- Closes the front of a lab instrument's column while two moving arms pass through it.
- Datum: column's centre line, top of the base plate.
- Arms: 10 mm thick, centred at x = ±34, sweeping heights 98 to 373 mm.
- On top of the arms: cables, which pass through the slots with them. The thicker one is 10 mm across and reaches 14 mm above its arm.
- Behind it: two ribs, 10 mm thick, centred at x = ±61, with M3 threads in their front edges at heights 10 and 390.
- Between the arms: the lift's nut bracket, which passes 3 mm behind the sheet.
- At the sides: the column cover's walls, 135 mm apart inside.
- Above: the cap's underside at 445 mm.
- In front: the head, 190 mm wide, which moves with the arms, 3 mm clear of the sheet. Its top edge travels from 296 to 427 mm. On the way down an overload trip stops it at 26 N, except while it presses tips on with 890 N, its lower edge then 113 to 127 mm up; on the way up its drive can push with over 900 N.
- Splashed with water and wiped with 70 % ethanol; a cloth may catch on the slots. No load beyond a hand's push.
- 150 a year.

A flat sheet is all this needs, since the ribs back its sides for most of its height. The strip between the slots, 56 mm wide and 305 mm long, stands free. With its ends taken as clamped, a push of 50 N at its middle bends it by 50 × 305³ / (192 × 193 000 × 15.75) = 2.4 mm, at 91 MPa, and it springs back. That leaves 0.6 mm to the nut bracket; a push above about 60 N can make the two rub. I take 1.5 mm brushed stainless, cut by laser. It has no coating to chip at the slots, where people wipe, and no bends.

The sheet is 134.4 mm wide and 444.4 mm high, which leaves a seam of 0.3 mm on all four sides.

Each slot is 12 mm wide, 1 mm more than the arm on either side. A wider slot would only let in more splashes. The slots run from 90 to 395 mm, so the arms keep 8 mm at the bottom and 22 mm at the top. The thicker cable takes 14 mm of those 22 and leaves 8 mm. Their corners are rounded to 1.5 mm. Left sharp from the laser, their edges would catch a cloth or chafe a cable, so they are broken by 0.3 mm on both faces.

The slots are not yet safe: a fingertip fits into 12 mm, and the rising head passes their upper ends and can shear it off. Before this is made, the head needs a shield standing on its rear top edge, 90 mm wide and 105 mm high, which covers the slots above the head wherever it stands. The model below doesn't have this shield yet. With the head up, the shield reaches 532 mm, above the column. That is 627 mm above the bench, 77 mm over the instrument's specified height of 550 mm. A lower one would leave the slots' upper ends open while the head is down, so no rigid shield suits both this travel and this height. I put the choice to the lead engineer: either the buyer accepts 627 mm, or the lift's travel ends 40 mm lower. In the second case the slots end at 355 mm, and a shield 65 mm high reaches 547 mm above the bench; the tips on the head still pass 13 mm above a full tip box. I would take the shorter travel.

Four 3.4 mm holes take the M3 screws into the ribs. Between hole and sheet edge 4.5 mm remain.

CAD program (CadQuery, mm):

```python
"""Column front, drawn lying down.

x counts from the column's centre line, y upward from the top of the base plate;
the outer face is at z = SHEET. The constants' heights count from the bench.
"""

import cadquery as cq


def grid(xs, ys):
    return [(x, y) for y in ys for x in xs]


def row(count, pitch, middle=0):
    return [middle + (k - (count - 1) / 2) * pitch for k in range(count)]


CLEAR = {2.5: 2.9, 3: 3.4, 4: 4.5, 5: 5.5}
SHEET = 1.5
SEAM = 0.3
EDGE_BREAK = 0.3  # on the slots, where cloths and cables pass
BASE_Z = 85
BASE_T = 10
TABLE_Z = BASE_Z + BASE_T
COLUMN_W = 138
CAP_Z = 540
ARM_XS, SLOT_W, SLOT_ZS = row(2, 68), 12, (185, 490)
PLATE_T = 10
UPRIGHT_W = 112
FRAME_H = 400
FRAME_MID = TABLE_Z + FRAME_H / 2
RIB_XS = row(2, UPRIGHT_W + PLATE_T)
FRONT_BOLTS = grid(RIB_XS, row(2, 380, FRAME_MID))


def above(z0, points):
    """Points of a standing plate, with their heights counted from its own origin."""
    return [(u, z - z0) for u, z in points]


slot = cq.Sketch().rect(SLOT_W, SLOT_ZS[1] - SLOT_ZS[0]).vertices().fillet(1.5)

front = (
    cq.Workplane("XY")
    .box(
        COLUMN_W - 2 * (SHEET + SEAM),
        CAP_Z - TABLE_Z - 2 * SEAM,
        SHEET,
        centered=(True, False, False),
    )
    .translate((0, SEAM, 0))
    .pushPoints(above(TABLE_Z, grid(ARM_XS, [sum(SLOT_ZS) / 2])))
    .placeSketch(slot)
    .cutThruAll()
    .faces("|Z")
    .edges("not(<X or >X or <Y or >Y)")  # all but the sheet's outline
    .chamfer(EDGE_BREAK)
    .pushPoints(above(TABLE_Z, FRONT_BOLTS))
    .circle(CLEAR[3] / 2)
    .cutThruAll()
)

result = front
```
